Design the stud that clamps a strip fuse onto a copper bar. An inverter has two, so we need 6,000 a year.

Take the face that the bar lies on as z = 0.

- Above it: a 2 mm bar with a 5.5 mm hole, a 1 mm fuse blade, a 1 mm washer, a 1.2 mm spring washer and an M5 nut 4.7 high.
- Below it: a plastic holder is moulded round the stud. The plastic begins at z -0.2 and ends at z -6, in a boss 15 mm across.

The plastic must not be squeezed when the nut is tightened, and the stud must neither turn nor pull out. Bar and blade touch each other directly, so the stud need not carry the 74 A. It works indoors, in warm, dry air.

Clamping force has to run from nut to stud through metal alone, so the stud brings its own seat. At 6,000 a year it pays to head it cold from bolt steel: collar and foot are upset, the hexagon trimmed and the thread rolled. It is then tempered to class 8.8 and zinc plated.

- *Thread.* M5, 13 mm long. The pile is 2 + 1 + 1 + 1.2 + 4.7 = 9.9 mm, so 3.1 mm stands out of the nut, including a 0.5 mm chamfer that helps it start.
- *Collar.* 8.5 mm across and 1.5 mm high. It rises 0.2 mm above the plastic and bears on the bar all round its 5.5 mm hole.
- *Foot.* A hexagon, 10 mm across flats and 3 mm high. Its flats stop the stud from turning, and its rim, wider than the collar, stops it from pulling out. It ends at z -4.5, with 1.5 mm of plastic below.

CAD program (CadQuery, mm):

```python
"""Fuse stud."""

import math

import cadquery as cq

FUSE_STUD_D, FUSE_STUD_L, FUSE_STUD_CHAMFER = 5, 13, 0.5
FUSE_COLLAR_D, FUSE_COLLAR_H, FUSE_FOOT_HEX, FUSE_FOOT_H = 8.5, 1.5, 10, 3

stud = (
    cq.Workplane("XY")
    .circle(FUSE_STUD_D / 2)
    .extrude(FUSE_STUD_L)
    .edges(">Z")
    .chamfer(FUSE_STUD_CHAMFER)
)
collar = cq.Workplane("XY").circle(FUSE_COLLAR_D / 2).extrude(-FUSE_COLLAR_H)
foot = (  # the buried foot neither turns nor pulls out
    cq.Workplane("XY")
    .workplane(offset=-FUSE_COLLAR_H)
    .polygon(6, FUSE_FOOT_HEX / math.cos(math.pi / 6))
    .extrude(-FUSE_FOOT_H)
)

result = stud.union(collar).union(foot)
```
